Seven thin silicone-covered wires cross the edge of an aluminium frame inside an artificial hand. Three end at a sensor close by, and four go on to a thumb that moves all day. Together they make a soft bundle about 2.5 mm across and must be held there, so that the thumb's movement does not reach the circuit board. The frame offers a flat side face, and the wires run across it from the back of the hand to the palm. The hand's cover leaves about 8 mm beyond that face. The wires are already plugged in when this piece is fitted. Their pull is slight. One per hand, 150 a year.

Since the wires are in place first, the piece has to close over them from outside. I make it a small bridge that is bonded to the frame's flat face, with the wires in a channel underneath.

The channel is 2.6 mm wide and deep with a round roof, so the bundle lies in it with about 0.1 mm to spare. That alone would guide the wires but not hold them: a pull from the thumb would slide them through toward the thumb and tug at the circuit board. So when the bridge is bonded on, the channel is filled along its whole 4 mm with neutral-cure silicone, worked in between the wires, which sticks to their covers. The wires would chafe on square mouths as the thumb moves, so the edges of both mouths are rounded to 0.5 mm. The frame is the channel's floor, and its back edge lies right under one mouth; a bead of the same silicone covers that edge, so that no wire bends over bare metal. A foot 2.45 mm wide on each side of the channel, 4 mm long, gives the glue its area. The roof is 1.3 mm thick at the crown. The whole bridge stands 3.9 mm off the face, about half of the room under the cover, and its two outer edges are rounded to 2.5 mm so that a loose loop slides over them.

It is printed in PA12 with the other small nylon pieces, as a mould would never pay for it.

The part in build123d (millimetres):

```python
"""Lead clip. Bridges the thumb's lead on the chassis' edge."""

import math
from build123d import *

CLIP_SIZE = (3.9, 4, 7.5)
CLIP_BORE = 2.6  # filled with silicone round the wires, which holds them
MOUTH_ROUND = 0.5  # the wires bend over the channel's mouths as the thumb moves
FRONT = Plane.XZ  # (x, z), along -Y


def belt(plane, wheels):
    """The outline of a belt led anticlockwise round wheels (u, v, radius); radius 0 is a corner, a negative one a hollow."""
    spans = []
    for (u0, v0, r0), (u1, v1, r1) in zip(wheels, wheels[1:] + wheels[:1]):
        heading = math.atan2(v1 - v0, u1 - u0) - math.asin((r1 - r0) / math.hypot(u1 - u0, v1 - v0))
        out = Vector(math.sin(heading), -math.cos(heading))
        spans.append((Vector(u0, v0) + out * r0, Vector(u1, v1) + out * r1, r1))
    with BuildSketch(plane) as sketch:
        with BuildLine():
            for (start, end, radius), (onward, _, _) in zip(spans, spans[1:] + spans[:1]):
                Line(start, end)
                if radius:
                    TangentArc(end, onward, tangent=end - start)
        make_face()
    return sketch.sketch


def slot(plane, start, end, width):
    return belt(plane, [(*start, width / 2), (*end, width / 2)])


with BuildPart() as clip:
    Box(*CLIP_SIZE, align=(Align.MIN, Align.CENTER, Align.CENTER))
    fillet(clip.edges().filter_by(Axis.Y).group_by(Axis.X)[-1], 2.5)
    extrude(slot(FRONT, (-1, 0), (CLIP_BORE / 2, 0), CLIP_BORE), CLIP_SIZE[1], both=True, mode=Mode.SUBTRACT)
    fillet([e for e in clip.edges() if abs(e.center().Y) > 1 and abs(e.center().Z) < CLIP_BORE / 2 + 0.1 and e.center().X < CLIP_BORE + 0.1], MOUTH_ROUND)

result = clip.part
```
